Cables and purge air enter a painting robot at the back of its hollow column. This part houses the connectors and covers a circuit board there.

- Datum: column axis (x) and sole (z), mm. The column's flat back is at least 160 wide, from z = 62 to 250, with M5 threads through its wall at x = ±66, z = 78 and 224. Cables and purge air pass into the column by a window in this back, x = -71 to -21, z = 105 to 165, which the seal must enclose.
- The board covers x = ±54, z = 171 to 225, and stands 19 off the back.
- Facing rearward: a power connector (cut-out 35 x 82, M4 screws at 32 x 103), a signal connector (bore 30, M3 at 31 x 31), three G1/8 ports and one G1/4.
- Connectors reach 12 inside, and their cables turn sideways within the next 27.
- An AA cell in a holder 75 x 17 x 13 must be changeable without disturbing the wiring.
- IP65, up to 100 mbar inside; a 1.5 foam seal against the column, squeezed to 1.
- 200 a year.

The wiring sets the depth. Connectors and cables take 12 + 27 = 39 mm from the connector face, and the board takes 19 mm. The box stands 72 mm off the column, which leaves 14 mm between them for the motor leads to cross.

A deep, five-sided shape with tapped faces suits a sand casting in A356, drawn from its open rim with 1 degree of draft. Side walls are 4 mm. The rear wall is 5 mm and the roof at least 5.5 mm, because both are tapped.

The four M5 screws run through solid corners outside the sealed room, but their threads open into the column, which holds the same purge air. The M3 and M4 threads in the rear wall and the roof run through as well. So all these screws go in with thread sealant, and the lid's get it anew at each change of the cell. The M5 screws' heads sit 50 mm down in 10 mm bores, which keeps the screws to 30 mm. Round each screw a land stands 1 mm proud of the rim and meets the column, so the foam is squeezed to 1 mm and no further. At 100 mbar each screw carries about 63 N.

The cell goes in through a 90 x 43 mm opening in the roof, with a rebate for its own gasket.

The model, in FreeCAD:

```python
"""Rear box."""

import math
import FreeCAD as App
import Part
from FreeCAD import Vector

DRAFT = 1
STOCK = 2  # on the machined faces of castings
SQUEEZED = 1
G18 = 9.73
G14 = 13.16  # ISO 228 G 1/4
PITCH = {3: 0.5, 4: 0.7, 5: 0.8, 6: 1, 8: 1.25, G18: 0.907, 12: 1.75, G14: 1.337, 25: 1.5}
CLEAR = {3: 3.4, 4: 4.5, 5: 5.5, 6: 6.6, 8: 9, 12: 13.5}
SUNK = {3: 6, 4: 8, 5: 10, 6: 11, 8: 14}  # counterbores
LAND = {3: 6, 4: 7.5, 5: 9}  # stands through the gasket, round a cover's screw
POINT = 0.3  # length of a drill's point, in diameters
COLUMN_BACK = -183
BOX_W, BOX_LOW, BOX_HIGH, BOX_BACK, BOX_WALL = 152, 66, 236, -255, 4
BOX_SCREWS = [(x, z) for x in (-66, 66) for z in (BOX_LOW + 12, BOX_HIGH - 12)]
BOX_SEAT = -205  # under their heads
BOX_LID_T = 3
BOX_ROOF = 5.5
BOX_TOP = BOX_HIGH - BOX_LID_T
BOX_OPENING = (-45, 45, -241, -198)
BOX_LID_SCREWS = [(x, y) for x in (-56, 56) for y in (-243, -191)]
REBATE = 4.5  # width of the rebate for the lid's gasket
PURGE_FEED, PURGE_SENSE, PURGE_RELIEF, PURGE_RETURN = (-46, 114), (-19, 114), (-46, 88), (-19, 88)  # ports for the purge air
SIGNAL_AT, POWER_AT = (-42, 150), (26, 128)
SIGNAL_HOLES, POWER_HOLES, POWER_CUT = (31, 31), (32, 103), (35, 82)  # the power connector has housing size 16B
BOX_RIM = COLUMN_BACK - SQUEEZED

INWARD = Vector(0, 1, 0)  # into the connector face
DOWN = Vector(0, 0, -1)


def corners_of(size, at=(0, 0)):
    return [(at[0] + i * size[0] / 2, at[1] + j * size[1] / 2) for i in (-1, 1) for j in (-1, 1)]


def rounded(corners, y=None, z=None):
    """A wire with square corners (u, v, radius), upright at y or level at z."""
    points = [Vector(u, y, v) if z is None else Vector(u, v, z) for u, v, r in corners]
    arcs = []
    for i, p in enumerate(points):
        r = corners[i][2]
        a = (points[i - 1] - p).normalize()
        b = (points[(i + 1) % len(points)] - p).normalize()
        arcs.append((p + a * r, p + (a + b) * (r * (1 - math.sqrt(0.5))), p + b * r))
    edges = []
    for i, arc in enumerate(arcs):
        edges.append(Part.Arc(*arc).toShape())
        edges.append(Part.LineSegment(arc[2], arcs[(i + 1) % len(arcs)][0]).toShape())
    return Part.Wire(edges)


def oblong(u0, u1, v0, v1, r, grow=0):
    return [(u0 - grow, v0 - grow, r), (u1 + grow, v0 - grow, r), (u1 + grow, v1 + grow, r), (u0 - grow, v1 + grow, r)]


def drafted(outline, parting, end, edge):
    """A pattern that narrows from its parting to its end, with the edges of the end rounded."""
    inset = abs(end - parting) * math.tan(math.radians(DRAFT))
    solid = Part.makeLoft([rounded(outline(0), y=parting), rounded(outline(inset), y=end)], True, True)
    return solid.makeFillet(edge, [e for e in solid.Edges if abs(e.CenterOfMass.y - end) < 0.01])


def tapped(d, depth, at, way):
    """A thread, with the drill's hole past it."""
    core = round(20 * (d - PITCH[d])) / 20 / 2
    deep = depth + 2 * PITCH[d]
    thread = Part.makeCylinder(d / 2, depth, at, way)
    drill = Part.makeCylinder(core, deep, at, way)
    point = Part.makeCone(core, 0, 2 * POINT * core, at + way * deep, way)
    return thread.multiFuse([drill, point]).removeSplitter()


def box_outline(inset):
    return oblong(-BOX_W / 2, BOX_W / 2, BOX_LOW, BOX_TOP + 3, 5 - inset, -inset)


def box_room(inset):
    side = BOX_W / 2 - BOX_WALL - inset
    low, high = BOX_LOW + BOX_WALL + inset, BOX_TOP - BOX_ROOF - inset
    # the screws' corners, 22 x 26
    u = 66 * 1.05 - 22 / 2 - inset
    v0 = BOX_LOW + 12 - 5.3 + 26 / 2 + inset
    v1 = BOX_HIGH - 12 + 5.3 - 26 / 2 - inset
    r, hollow = 3 - inset, 6 + inset
    return [(-u, low, r), (u, low, r), (u, v0, hollow), (side, v0, r),
            (side, v1, r), (u, v1, hollow), (u, high, r), (-u, high, r),
            (-u, v1, hollow), (-side, v1, r), (-side, v0, r), (-u, v0, hollow)]


pattern = drafted(box_outline, BOX_RIM + STOCK, BOX_BACK - STOCK, 4)
core = drafted(box_room, BOX_RIM + STOCK, BOX_BACK + 5, 2)
piece = pattern.cut(core)

# gasket face, let down all round the screws' lands
gasket_face = Part.makeBox(BOX_W + 20, 10, 200, Vector(-BOX_W / 2 - 10, BOX_RIM, BOX_LOW - 10))
lands = [Part.makeCylinder(LAND[5] / 2, SQUEEZED, Vector(x, BOX_RIM, z), INWARD) for x, z in BOX_SCREWS]
piece = piece.cut(gasket_face.cut(lands))

# screws
piece = piece.cut([Part.makeCylinder(CLEAR[5] / 2, COLUMN_BACK - BOX_SEAT + 1, Vector(x, BOX_SEAT - 1, z), INWARD)
                   for x, z in BOX_SCREWS])

# connector face
piece = piece.cut(Part.makeBox(BOX_W + 20, 10, 200, Vector(-BOX_W / 2 - 10, BOX_BACK - 10, BOX_LOW - 10)))

# power connector
x, z = POWER_AT
power = oblong(x - POWER_CUT[0] / 2, x + POWER_CUT[0] / 2, z - POWER_CUT[1] / 2, z + POWER_CUT[1] / 2, 4.5)
piece = piece.cut(Part.Face(rounded(power, y=BOX_BACK + 6)).extrude(Vector(0, -6, 0)))

# signal connector
piece = piece.cut(Part.makeCylinder(30 / 2, 6, Vector(SIGNAL_AT[0], BOX_BACK, SIGNAL_AT[1]), INWARD))

# screw heads
piece = piece.cut([Part.makeCylinder(SUNK[5] / 2, BOX_SEAT - BOX_BACK, Vector(x, BOX_BACK, z), INWARD)
                   for x, z in BOX_SCREWS])

# connector screws and purge ports
for points, d, depth in [(corners_of(POWER_HOLES, POWER_AT), 4, 6.5),
                         (corners_of(SIGNAL_HOLES, SIGNAL_AT), 3, 6.5),
                         ([PURGE_FEED, PURGE_SENSE, PURGE_RELIEF], G18, 7),
                         ([PURGE_RETURN], G14, 8)]:
    piece = piece.cut([tapped(d, depth, Vector(x, BOX_BACK, z), INWARD) for x, z in points])

# lid face
piece = piece.cut(Part.makeBox(BOX_W + 20, 100, 10, Vector(-BOX_W / 2 - 10, BOX_BACK - 10, BOX_TOP)))

# gasket rebate
rebate = rounded(oblong(*BOX_OPENING, 8, REBATE), z=BOX_TOP - SQUEEZED)
piece = piece.cut(Part.Face(rebate).extrude(Vector(0, 0, SQUEEZED)))

# lid opening
opening = rounded(oblong(*BOX_OPENING, 8), z=BOX_TOP - BOX_ROOF - 2)
piece = piece.cut(Part.Face(opening).extrude(Vector(0, 0, BOX_ROOF + 2 - SQUEEZED)))

# lid screws
for x, y in BOX_LID_SCREWS:
    piece = piece.cut(tapped(3, 9, Vector(x, y, BOX_TOP), DOWN))

result = piece.removeSplitter()
Part.show(result)
```
